- Cable entry at the rear of a 240 V DC battery cabinet. Four single cores, 7 to 13 mm across, come in here: earth, plus, neutral and minus, up to 100 A direct current. It must stay in place when the terminal cover above is removed.
- Datum: the centre of the entry opening, 146 x 32 mm, in the cabinet's rear panel.
- M4 threads in the panel at x ±81 mm, z ±13 mm.
- Four M20 x 1.5 glands in a row, 38 mm apart. Body and lock nut are 24 mm across flats; the thread is 8 mm long and the nut 5 mm high.
- The terminal cover's lower edge is 35 mm above the centre. The panel's own screw heads reach up to 29 mm below it.
- The glands take the weight of the cables and any tug on them.
- Indoors, IP20. Yearly quantity: 600.

A plate of its own separates the cables from the terminal cover, so the terminals can be opened without moving a core. It is cut by laser from 1.5 mm galvanised sheet and tumbled, with no bends.

The gland's thread sets a limit on thickness: 8 mm less a 5 mm nut leaves 3 mm. At 1.5 mm the nut gets its full height.

The four holes are 20.3 mm across, an easy fit for M20. At 38 mm pitch, 10 mm stays free between the corners of neighbouring nuts, and all four nuts pass inside the opening. Each core can have its own hole in steel, because direct current doesn't heat the metal round it.

The plate measures 176 x 46 mm. Above and below it laps the opening by only 7 mm, which keeps it 12 mm from the terminal cover. The four screws therefore sit at the ends, where the lap is 15 mm.

CAD program (FreeCAD, mm):

```python
"""Gland plate. Stays on when the terminals are opened. It lies 98 below the lugs, so that a core of 12 turns up on three diameters.

Drawn in its place in the cabinet: x from the centre line, y from the door's front, z from the floor.
The centre of the entry opening, on the panel's outer face, is at (0, 878, 140)."""

import FreeCAD as App
import Part
from FreeCAD import Vector

FRAME_T = 1.5
CLEAR = {4: 4.5, 5: 5.5, 6: 6.6, 12: 13.5}  # ISO 273 medium
REAR_Y = 878
HATCH_LAP, HATCH_R, HATCH_SCREW_OUT = 15, 4, 8  # lap at the plate's ends, its corner radius, and how far outside the opening the screws sit
GLAND_D, GLAND_COUNT, GLAND_PITCH, GLAND_Z = 20, 4, 38, 140  # M20 x 1.5 for one core of 7 to 13 each: earth, plus, neutral, minus
ENTRY_W, ENTRY_H, ENTRY_LAP, ENTRY_SCREW_Z = 146, 32, 7, 13  # the opening behind the gland plate
BACK = Vector(0, 1, 0)
SIDES = (-1, 1)


def span(size, middle=0):
    return middle - size / 2, middle + size / 2


ENTRY_SCREWS = [Vector(x, REAR_Y + FRAME_T, GLAND_Z + s * ENTRY_SCREW_Z) for x in span(ENTRY_W + 2 * HATCH_SCREW_OUT) for s in SIDES]
GLANDS = [Vector((k - (GLAND_COUNT - 1) / 2) * GLAND_PITCH, REAR_Y + FRAME_T, GLAND_Z) for k in range(GLAND_COUNT)]


def holes(shape, places, d, depth=8):
    return shape.cut([Part.makeCylinder(d / 2, depth, p, -BACK) for p in places])


def rounded_plate(us, vs, radius):
    """A plate on the rear face, us wide in x and vs high in z."""
    box = Part.makeBox(us[1] - us[0], FRAME_T, vs[1] - vs[0], Vector(us[0], REAR_Y, vs[0]))
    corners = [e for e in box.Edges if abs(e.Length - FRAME_T) < 1e-6]
    return box.makeFillet(radius, corners)


plate = rounded_plate(span(ENTRY_W + 2 * HATCH_LAP), span(ENTRY_H + 2 * ENTRY_LAP, GLAND_Z), HATCH_R)
plate = holes(plate, ENTRY_SCREWS, CLEAR[4])
plate = holes(plate, GLANDS, GLAND_D + 0.3)

result = plate
Part.show(result)
```
